One end of each motor coil must be joined to a pad on a circuit board, and this small piece makes the joint. The wire end, 1.35 x 0.4 mm, stands 1.5 mm above the board's top face. It rises through a notch 0.9 mm wide that is open at the board's rim. From the wire's centre, the notch runs 1 mm inward and the rim lies 1.2 mm outward, and the pad surrounds the notch. The piece carries 2.7 A continuously and 8.8 A for seconds. Resin will later cover the board to a depth of 0.69 mm, and the housing leaves 3.69 mm above the board. It is placed from above and soldered in one go with its neighbours. At 24 per motor we need 240,000 a year.

The joint needs copper round the wire and a flat foot on the pad, so this is a small square block with a blind socket underneath.

The socket is 1.5 mm across, because the flat wire measures 1.41 mm corner to corner. It is 1.65 mm deep, 0.15 mm more than the wire's height: at just 1.5 mm there is no play, and a wire cut slightly long would hold the foot off the pad. That leaves a floor of 0.44 mm, still thicker than the wall. Filled with solder paste, it wets wire and pad in the same reflow.

A 2.3 mm square bridges the 0.9 mm notch and lands on the pad at both sides. Its outer edge is 1.15 mm from the wire's centre, just inside the rim.

Copper carries the current, and tin lets it solder. At 240,000 a year I cold head it from wire, which asks for no undercut and a floor thicker than the wall: 0.44 mm against 0.4. The height is 2.09 mm, so 1.4 mm stands bare above the resin. The two inward corners are rounded to 0.4 mm.

CAD program (build123d, mm):

```python
"""Stud. Joint of a coil's start: it is soldered over the wire's end and onto the pad, and leads the current between them."""

from build123d import *

STACK = 13
LOWER_RING, UPPER_RING = 4, 6
STACK_TOP = LOWER_RING + STACK
RESIN_TOP = STACK_TOP + UPPER_RING
SHOE_ROOT_X = 33.6
YOKE_X = 40.7
WIRE, ENAMEL = (1.35, 0.4), 0.02  # flat wire, wide and thick
TURN_W, TURN_T = WIRE[0] + 2 * ENAMEL, WIRE[1] + 2 * ENAMEL
ROWS = (6, 7, 7, 7, 8)  # turns that lie on each other, from shoe to yoke; they step with the slot
COIL_PLAY = (YOKE_X - SHOE_ROOT_X - len(ROWS) * TURN_W) / 2  # room for the core's coat
EYE_H = STACK + 4 * COIL_PLAY
BOARD_T = 1.2
BOARD_Z = LOWER_RING + (STACK + EYE_H) / 2 + (max(ROWS) + 1) * TURN_T  # on the coils' outer rows
BOARD_TOP = BOARD_Z + BOARD_T
STUD_W, STUD_TOP, STUD_R = 2.3, RESIN_TOP + 1.4, 0.4
STUD_HOLE, STUD_DEPTH = 1.5, 1.5  # socket for a coil's start, which reaches this deep
STUD_PLAY = 0.15  # above the wire's end, so that one cut long doesn't lift the foot

with BuildPart() as stud:
    with BuildSketch() as head:
        Rectangle(STUD_W, STUD_W)
        fillet(head.vertices().group_by(Axis.X)[0], STUD_R)
    extrude(amount=STUD_TOP - BOARD_TOP)
    with Locations(Plane.XY.reverse()):
        Hole(STUD_HOLE / 2, STUD_DEPTH + STUD_PLAY)

result = stud.part
```
